This part sits between an exoskeleton's hip gear and the wearer's hip. It holds the encoder that reads the leg's angle, and it takes the wearer's sideways lean so that nothing rubs on the turning gear.

Datum: hip axis; y up along the fixed frame, z outward from the frame's lower face (so the wearer is at negative z).
- Frame: two M4 threads at x = ±5.5 and two 3 mm dowels, 5 mm proud, at x = ±12.5, all at y = 70.5.
- Turning gear cover: 110 mm across, rim at z = −23.4, face at z = −22 inside 44 mm radius, and a dish 26 mm across at the axis down to z = −20.4, level with the encoder's magnet. A fixed housing drum of 60 mm radius surrounds it, with a closed end toward the wearer from z = −26.5 to −24.5; drum and end can be slotted from the axis upward.
- Encoder: 16 mm across and 3 mm thick, on the axis, outer face at z = −22.1. Its flat lead leaves upward.
- Wearer: a 70 mm round foam pad at the axis, pushing outward with 200 N. The pad's back may lie no further in than z = −32.
- 120 a year.

The push lands on the axis, but the only fixed metal is 70 mm above it, past the gear. So the part is a cantilever with a foot that reaches round the drum. I mill it from a 6061 block and cut the encoder's seat and the dowel holes in one set-up, so the encoder stays true to the axis.

A spine 32 mm wide and 6 mm thick carries the load. At the foot 200 N × 64.5 mm = 12.9 Nm gives 67 MPa, and at the axis it sags about 0.5 mm of the 1.7 mm between encoder and magnet. The pad's 70 mm disc needs only 3 mm. That leaves 1 mm to the drum's end; the push tips the disc's lower edge about 0.9 mm toward it, and beyond that the disc would bear on the fixed drum, not on the gear.

The foot is 32 × 12 mm and 24.5 mm tall. Two countersunk M4 screws go up through it from the wearer's side, under flush heads. One dowel has a hole, the other a slot. The encoder is glued into a seat 0.6 mm deep, and its lead lies in a groove of 5.5 × 1.2 mm along the spine.

The model, in CadQuery:

```python
"""Encoder carrier. X and Y are the brief's; Z is the brief's plus 216, so the frame's lower face lies at Z = 216."""

import math
import cadquery as cq

WALL = 2
CLEAR = {3: 3.4, 4: 4.5, 5: 5.5, 6: 6.6}
SUNK_HEAD = {3: 6.72, 4: 8.96, 5: 11.2, 6: 13.44}  # ISO 10642
SMALL_DOWEL_D = 3
DOWEL_FLOAT = 0.5  # the second dowel of each pair stands in a slot, with so much room each way along the pair
ENCODER_D = 16
ENCODER_SUNK = 0.6


def grid(xs, ys):
    return [(x, y) for x in xs for y in ys]


def pair(half):
    return -half, half


ARM_Z = (216, 224)
DRUM_D = 120
JOINT_PAD_D = 70
CARRIER_Z, CARRIER_DISC, CARRIER_HALF, CARRIER_FOOT = (185.5, 191.5), 3, 16, (64.5, 76.5)
CARRIER_SEAT = 6
CARRIER_SCREWS, CARRIER_DOWELS = (grid(pair(x), (sum(CARRIER_FOOT) / 2,)) for x in (5.5, 12.5))
SPINE_GROOVE = (5.5, 1.2)


def level(z):
    return cq.Workplane("XY", origin=(0, 0, z))


def carrier_spine(start, end):
    return (
        level(start)
        .moveTo(-CARRIER_HALF, 0)
        .threePointArc((0, -CARRIER_HALF), (CARRIER_HALF, 0))
        .lineTo(CARRIER_HALF, CARRIER_FOOT[1])
        .lineTo(-CARRIER_HALF, CARRIER_FOOT[1])
        .close()
        .extrude(end - start)
        .edges("|Z and >Y")
        .fillet(3)
    )


def carrier_foot(start, end):
    return (
        level(start)
        .center(0, sum(CARRIER_FOOT) / 2)
        .rect(2 * CARRIER_HALF, CARRIER_FOOT[1] - CARRIER_FOOT[0])
        .extrude(end - start)
        .edges("|Z")
        .fillet(3)
    )


low, top = CARRIER_Z
corner_y = math.sqrt((JOINT_PAD_D / 2) ** 2 - CARRIER_HALF**2)  # where the spine leaves the disc
outline = (
    level(low)
    .circle(JOINT_PAD_D / 2)
    .extrude(CARRIER_DISC)
    .union(carrier_spine(low, low + CARRIER_DISC))
    .edges("|Z")
    .edges(cq.selectors.BoxSelector((-CARRIER_HALF - 1, corner_y - 1, low), (CARRIER_HALF + 1, corner_y + 1, top)))
    .fillet(6)
)
carrier = outline.union(carrier_spine(low, top)).union(carrier_foot(top, ARM_Z[0]))

# encoder seat and the groove along the spine
groove_start, groove_end = ENCODER_D / 2, DRUM_D / 2 - WALL
carrier = (
    carrier.copyWorkplane(level(top))
    .circle((ENCODER_D + 0.1) / 2)
    .cutBlind(-ENCODER_SUNK)
    .copyWorkplane(level(top))
    .center(0, (groove_start + groove_end) / 2)
    .slot2D(groove_end - groove_start + SPINE_GROOVE[0], SPINE_GROOVE[0], 90)
    .cutBlind(-SPINE_GROOVE[1])
)

# screws, with their heads in the lower face
underside = cq.Workplane(cq.Plane(origin=(0, 0, low), xDir=(-1, 0, 0), normal=(0, 0, -1)))
carrier = carrier.copyWorkplane(underside).pushPoints(CARRIER_SCREWS).cskHole(CLEAR[4], SUNK_HEAD[4], 90)

# seats for two dowels that are pressed into another piece: the hole locates, and the slot clocks
carrier = (
    carrier.copyWorkplane(level(ARM_Z[0]))
    .pushPoints(CARRIER_DOWELS[:1])
    .hole(SMALL_DOWEL_D, CARRIER_SEAT)
    .copyWorkplane(level(ARM_Z[0]))
    .pushPoints(CARRIER_DOWELS[1:])
    .slot2D(SMALL_DOWEL_D + 2 * DOWEL_FLOAT, SMALL_DOWEL_D)
    .cutBlind(-CARRIER_SEAT)
)

result = carrier
```
